A toy's walking pace is held by a weighted steel pallet that a star wheel knocks to and fro. This shaft carries the pallet and rocks with it, up to 9° each way and 40 times a second. The star pushes with about 0.6 N.

Measured from the middle of the frame, the pallet must lie between 3.5 and 5.0 mm to the left, in line with the star, and must not slip or shift. Its bore can be chosen to suit. The frame plates begin 6.0 mm out on both sides, are 0.5 mm thick and have 1.6 mm holes. Allow 0.15 mm of end play a side. The left plate is lowered over several upright shafts; the neighbours end 8.6 and 9.8 mm from the middle, and each should enter singly. Oiled once. Annual need is 200,000.

The pallet's place along the shaft has to be right without measuring, so it is pressed up to a collar. The collar, 3.8 mm across, runs from 5.0 mm to 5.85 mm left of the middle. Its outer face is at the same time the shoulder that leaves 0.15 mm to the plate.

The seat is 2.5 mm thick and 2 mm long, a little longer than the pallet. Next to it the shaft drops to 2.3 mm, so the pallet slides on freely from the right and is tight only over the last stretch. A knurl on the seat keeps it from slipping under the constant knocks.

The pivots are 1.5 mm and end 9.2 mm out, between the neighbours, with 0.8 mm points that find the holes. The collar is upset and the pivots are extruded from C10C wire in a header. Case-hardening protects the pivots, which always rub on the same short arc.

The model, in CadQuery:

```python
"""Pallet shaft. Case-hardened; the pallet is pressed on its knurl up to the collar."""

import cadquery as cq

SHAFT_D = 1.5
END_PLAY = 0.15
PLATE_IN = 6
SHOULDER = PLATE_IN - END_PLAY  # where shafts end their run between the plates
PALLET_END = 9.2
STAR_T = 1.2
STAR_X = 3.65
PALLET_T = 1.5
PALLET_SEAT_D = 2.5
PALLET_SHAFT_D = 2.3
PALLET_COLLAR_D = 3.8
PALLET_X = STAR_X + (STAR_T - PALLET_T) / 2
CHAMFER, POINT = 0.3, (0.45, 0.8)  # a pivot's point: across and along


def shaft_profile(start, *steps, lead=(CHAMFER, CHAMFER)):
    """Half the outline of a headed shaft. Each step is a diameter and where it ends; both ends have a lead-in."""
    starts = [start, *(end for _, end in steps)]
    points = [(diameter / 2, z) for (diameter, end), begin in zip(steps, starts) for z in (begin, end)]
    (first, _), (last, end), (across, along) = points[0], points[-1], lead
    return [(0, start), (first - across, start), (first, start + along), *points[1:-1], (last, end - along), (last - across, end), (0, end)]


PALLET_SHAFT = shaft_profile(-PALLET_END, (SHAFT_D, -SHOULDER), (PALLET_SHAFT_D, PALLET_X - 0.5), (PALLET_SEAT_D, PALLET_X + PALLET_T), (PALLET_COLLAR_D, SHOULDER),
                             (SHAFT_D, PALLET_END), lead=POINT)

result = cq.Workplane("XZ").polyline(PALLET_SHAFT).close().revolve(360, (0, 0, 0), (0, 1, 0))
```
